Could you take on the door of a robot's control cabinet? It has to keep cardboard dust out and open right back for service.

Datum: cabinet front x = 0, floor plate z = 0; depths count inward from the wall's outer face, with which the door lies flush.

The opening's corners (x, z) are (598.5, 39.5), (1,205.5, 39.5), (1,205.5, 818), (957, 1,061.5) and (598.5, 1,061.5). A land runs all round behind it, 19.5 deep, and reaches 18.5 inside the opening's edge. On it lies a foam strip, 12 wide and 5 thick, whose outer edge is 0.5 inside the opening's; it seals when squeezed to 3.5.

Two surface hinges have their pins at x = 599.75. Their door leaves take M5 at x = 617.75, z = 150, 182, 841 and 873. Two quarter-turn locks with 20 mm threaded bodies have cams that reach 32 and catch behind the land.

The cabinet holds 230 V gear, so the door gets an earth lead. It ends on an M6 stud on the door's inner face, at x = 700, z = 110.

300 a year.

A flat sheet could bow between its locks and leak, so the door is a shallow pan: 2 mm DC01 with a rim folded in on all five sides. The rim is 16 mm deep. With the land at 19.5 mm, its edge presses the foam from 5 to 3.5 mm all the way round.

The outline is 602 × 1,017 mm with one sloping corner, 2.5 mm inside the opening on every side. The rim's ends meet at the corners and are welded and ground shut, since a gap there would let dust past the foam.

Both locks sit at x = 1,168, 35 mm from the free edge. Their cams reach x = 1,200 and overlap the land by 13 mm. The lock holes are 20.4 mm.

The hinge holes are 6.4 mm for M5 clinch nuts. Laser, brake, weld and powder coat need no special tool.

Without an earth lead a loose 230 V wire could make the door live, so a flanged M6 stud is welded to the inner face at x = 700, z = 110. It is 10 mm long, which takes the lug and its nut and stays inside the rim. It goes on before the powder coat, with its thread and flange masked so that the lead's lug meets bare metal.

The part in FreeCAD (millimetres):

```python
"""Near door, on the cabinet's -y side. x and z are the brief's; y = 0 is the cabinet's middle, so the door's outer face lies at y = -195 and depths run from there toward +y."""

import math

import FreeCAD as App
import Part
from FreeCAD import Vector

SHEET = 2
BEND_R = 2
WIDTH = 390
SIDE, BEND = WIDTH / 2, BEND_R + SHEET
DOOR = ((601, 42), (1203, 42), (1203, 817), (956, 1059), (601, 1059))
DOOR_GAP, DOOR_DEPTH = 2.5, 16
WELD_GAP = 0.2
HINGE_X = DOOR[0][0] - DOOR_GAP / 2
HINGE_Z = (166, 857)
HINGE_SCREWS = (18, 32)
LOCK_X, LOCK_Z, LOCK_THREAD = 1168, (137, 629), 20
STUD_X, STUD_Z = 700, 110
STUD, STUD_FLANGE = (6, 10), (13, 1)  # diameter of the M6 earth stud and of its flange, and their height over the inner face


def outline(points):
    """A face with straight sides."""
    return Part.Face(Part.makePolygon(points + points[:1]))


def strip(start, along, toward, leg):
    """The section of a bent sheet whose outer corner lies at start."""
    def at(u, v):
        return start + along * u + toward * v

    def bend(r):
        """The quarter arc of radius r about the bend's centre."""
        m = r * math.sqrt(0.5)
        return Part.Arc(at(-BEND, BEND - r), at(-BEND + m, BEND - m), at(-BEND + r, BEND)).toShape()

    return Part.Face(Part.Wire([
        Part.makeLine(at(-BEND - 1, 0), at(-BEND, 0)),
        bend(BEND),
        Part.makeLine(at(0, BEND), at(0, leg)),
        Part.makeLine(at(0, leg), at(-SHEET, leg)),
        Part.makeLine(at(-SHEET, leg), at(-SHEET, BEND)),
        bend(BEND_R),
        Part.makeLine(at(-BEND, SHEET), at(-BEND - 1, SHEET)),
        Part.makeLine(at(-BEND - 1, SHEET), at(-BEND - 1, 0)),
    ]))


def fold(start, end, along, toward, leg):
    """A square flange whose outer corner runs from start to end: the sheet arrives along one way and leaves toward the other."""
    return strip(start, along, toward, leg).extrude(end - start)


def grown(points, by):
    """The corners of a counter-clockwise outline, moved outward."""
    ways = [(Vector(*b) - Vector(*a)).normalize() for a, b in zip(points, (*points[1:], points[0]))]
    corners = []
    for p, a, b in zip(points, ways[-1:] + ways, ways):
        move = by / (1 + a.dot(b))
        corners.append((p[0] + (a.y + b.y) * move, p[1] - (a.x + b.x) * move))
    return corners


def pan_rim(points, y, toward, leg):
    """Flanges all round a counter-clockwise outline (x, z) whose outer face lies at y. Past the bends their ends meet, to be welded and ground shut."""
    outer, inner, flat = ([Vector(x, y, z) for x, z in grown(points, by)] for by in (0, -SHEET, -BEND))
    inward = Vector(0, toward, 0)
    rim = []
    for k in range(len(points)):
        way = (outer[k] - outer[k - 1]).normalize()
        out = Vector(way.z, 0, -way.x)
        rim.append(fold(flat[k - 1] + out * BEND + way, flat[k] + out * BEND - way, out, inward, leg))
        start = inner[k - 1] + way * WELD_GAP + inward * BEND
        end = inner[k] - way * WELD_GAP + inward * BEND
        rim.append(outline([start, end, end + out * SHEET, start + out * SHEET]).extrude(inward * (leg - BEND)))
    return rim


def holes(spots, d):
    """Cutters for round holes (x, z) through the door's sheet."""
    return [Part.makeCylinder(d / 2, SHEET + 2, Vector(x, -SIDE - 1, z), Vector(0, 1, 0)) for x, z in spots]


CLINCH_HOLE = {5: 6.4}


def hinge_spots(side):
    return [(HINGE_X + side * HINGE_SCREWS[0], z + k * HINGE_SCREWS[1] / 2) for z in HINGE_Z for k in (-1, 1)]


def make_door():
    door = outline([Vector(x, -SIDE, z) for x, z in grown(DOOR, -BEND)]).extrude(Vector(0, SHEET, 0))
    door = door.cut(holes(hinge_spots(1), CLINCH_HOLE[5]) + holes([(LOCK_X, z) for z in LOCK_Z], LOCK_THREAD + 0.4))
    rim = pan_rim(DOOR, -SIDE, 1, DOOR_DEPTH)
    # welded on before the powder coat; thread and flange are masked
    stud = [Part.makeCylinder(d / 2, high, Vector(STUD_X, SHEET - SIDE, STUD_Z), Vector(0, 1, 0)) for d, high in (STUD, STUD_FLANGE)]
    return door.multiFuse(rim + stud).removeSplitter()


result = make_door()
Part.show(result)
```
